- Rocking lever that carries a vacuum gate through a bellows. Datum: its pivot axis; x toward the gate.
- Gate load: 3.5 kN crosswise at x 164.
- Cross bar for the gate: 316L, 30 mm thick, rear face at x 121, with a 16 mm hole; joined for good, leak-free.
- Pivot block: clamps a 35 mm diameter from x −30 to −12.
- Bellows ring, against the block: 35 mm bore for 1.2 mm, then 37 mm. Its O-ring, at x −9.1 to −6.4, has a fitted bore of 36 mm and slides on over the tail.
- Cam roller: 24 mm, 15 wide, on an 8 x 32 pin at x −63, bearing 9.1 kN crosswise. The cam round it is 15 mm thick and reaches x −31; from x −35.3 its nose is bevelled on both sides, down to 10 mm at the tip.
- Room: bellows bore 39 mm; yoke at x −78.5.
- Vacuum of 1e-7 mbar ahead of the O-ring, 120 °C; one million cycles; 300 a year.

Bending decides the diameter, and the bellows caps it. Where the stem leaves its block, 3,500 N × 176 mm on a 35 mm section gives about 147 MPa, against a yield of about 280 for 316LN when cold and 200 at 120 °C. This steel also welds to the bar and suits vacuum. The stem is turned from bar, then forked and flatted on the mill.

The tail is forked 15.3 mm wide, so the cam can run inside it and load both prongs alike. At the slot's full width, 9,100 × 28.5 mm gives 170 MPa. The root is rounded R6 to soften the peak. That peak is still estimated at 320 MPa, so it should settle on first load and needs inspection after the life test.

The tail is 34.96 mm and slides clear through the O-ring. A land of 36.96 mm with a lead-in then squeezes it. The step between them traps the bellows ring against the block.

A 16 mm spigot centres the bar for welding, and flats bring the stem down to the bar's thickness. A set screw from the tail end locks the roller pin.

CAD program (CadQuery, mm):

```python
"""Stem."""

import cadquery as cq

G18 = 9.73  # 1/8 pipe thread, which the stem doesn't use
PITCH = {2: 0.4, 3: 0.5, 4: 0.7, 5: 0.8, 6: 1, 8: 1.25, 10: 1, G18: 0.907}
CORE = {2: 1.6, 3: 2.5, 4: 3.3, 5: 4.2, 6: 5, 8: 6.8, 10: 9, G18: 8.8}
RUN_OUT = 1.6  # pitches drilled beyond a thread
SLIP = 0.02
LEVER = 63
CAM_PIN_D = 8
STEM_D, STEM_NOSE, FLAT_L, RELIEF = 35, 121, 68, (2, 7)
TAIL_PLAY, TAIL_END, SHOULDER, LAND_D, LAND_END = 0.04, -72, -10.8, 37, -4.5  # the collar's O-ring clears the tail, and seals on the land
FORK_W, FORK_ROOT, FORK_R, SPIGOT_D, SPIGOT_L = 15.3, -28.5, 6, 16, 3
GRUB_Y, GRUB_L = 12.3, 5
BAR_T = 30


def tapped(plane, size, depth):
    """The drilling of a tapped hole, along the normal of a workplane."""
    thread = plane.circle(size / 2).extrude(depth)
    core = plane.circle(CORE[size] / 2).extrude(depth + RUN_OUT * PITCH[size])
    return thread.union(core)


def turned(outline):
    """A solid of revolution about x from its (x, r) outline."""
    return (
        cq.Workplane("XZ")
        .polyline([(outline[0][0], 0), *outline, (outline[-1][0], 0)])
        .close()
        .revolve(360, (0, 0, 0), (1, 0, 0))
    )


def stem_flats():
    """In x and z: a long slope on the seat's side, and a short relief; both end at the bar's thickness."""
    r, t = STEM_D / 2, BAR_T / 2
    return ([(STEM_NOSE - FLAT_L, r + 0.05), (STEM_NOSE, t)],
            [(STEM_NOSE - RELIEF[1], -r - 0.05), (STEM_NOSE - RELIEF[0], -t), (STEM_NOSE, -t)])


def tail_outline():
    """The tail, the shoulder that holds the collar against the block, and the lead-in to the seal's land."""
    r, land = (STEM_D - TAIL_PLAY) / 2, (LAND_D - TAIL_PLAY) / 2
    return [(TAIL_END, r - 0.7), (TAIL_END + 2, r), (SHOULDER, r), (SHOULDER, land - 0.45), (SHOULDER + 1.6, land), (LAND_END, land)]


def shank_outline():
    r, spigot = STEM_D / 2, (SPIGOT_D - TAIL_PLAY) / 2
    return [(LAND_END + 4, r), (STEM_NOSE, r), (STEM_NOSE, spigot), (STEM_NOSE + SPIGOT_L, spigot)]


stem = turned(tail_outline() + shank_outline())
for flat in stem_flats():
    stem = stem.cut(
        cq.Workplane("XZ")
        .polyline([*flat, (STEM_NOSE, flat[0][1])])
        .close()
        .extrude(STEM_D, both=True)
    )

fork = (
    cq.Workplane("XY", origin=(TAIL_END, 0, 0))
    .rect(2 * (FORK_ROOT - TAIL_END), FORK_W)
    .extrude(STEM_D, both=True)
    .edges("|Z")
    .fillet(FORK_R)
)
cam_pin = (
    cq.Workplane("XZ", origin=(-LEVER, 0, 0))
    .circle((CAM_PIN_D + SLIP) / 2)
    .extrude(STEM_D, both=True)
)
grub = tapped(cq.Workplane("YZ", origin=(TAIL_END, GRUB_Y, 0)), 4, GRUB_L + 2)

result = stem.cut(fork).cut(cam_pin).cut(grub)
```
